- The measuring barrel of a 10 mL piston burette. The user should see the liquid and any bubbles.
- Datum: its lower end, which stands on a rubber ring in a recess 20.3 mm in diameter.
- The upper end meets a flat face at 84 mm. A spigot 16.3 mm in diameter reaches 5 mm into the bore, with an O-ring that measures 17.1 mm before fitting.
- The piston's two lips measure 16.58 mm free and run between 8.5 and 61.5 mm. A travel of 48 mm must deliver at least 10 mL.
- Error over that travel: 25 µL after calibration.
- 2 bar inside. Acids, alkalis, silver nitrate, ethanol, 5 to 40 °C.
- 1,500 a year.

Seeing the liquid and resisting the titrants leads to borosilicate glass. Strong alkali still etches it slowly, so the barrel must be emptied and rinsed after such use. A bore of 16.5 mm over 48 mm gives 10.3 mL and leaves the lips 0.04 mm of squeeze on the radius.

Evenness matters more than the exact size. A bore 0.02 mm too wide adds 25 µL, the whole allowance. Calibration removes a constant error but not a taper. Ordinary drawn tube can vary by more than the lips' 0.08 mm of squeeze on the diameter, and polishing doesn't correct that. So I start from precision-bore tube, shrunk on a mandrel to ±0.01 mm, and polish the bore lightly. The polish also spares the lips.

The outside is 20 mm, which fits the recess and leaves a 1.75 mm wall. At 2 bar the hoop stress is 0.2 x 8.25 / 1.75 = 0.9 MPa, low for glass.

Both ends are ground square at 84 mm. Each mouth opens by 0.4 mm on the radius over 1.2 mm of length, to 17.3 mm. The spigot's 17.1 mm ring and the piston's lips therefore enter on a slope and aren't cut by an edge.

CAD program (OpenSCAD, mm):

```openscad
// Cylinder.

$fn = 96;

BORE = 16.5;
GLASS_D = 20;
MOUTH = [0.4, 1.2];
GLASS_Z = 180;
BLOCK_Z = 264;

function bore_profile() =
    let (wide = MOUTH[0], long = MOUTH[1], r = BORE / 2, top = BLOCK_Z - GLASS_Z)
    [[r + wide, 0], [r, long], [r, top - long], [r + wide, top]];

profile = concat(
    [[GLASS_D / 2, BLOCK_Z - GLASS_Z], [GLASS_D / 2, 0]],
    bore_profile()
);

rotate_extrude()
    polygon(profile);
```
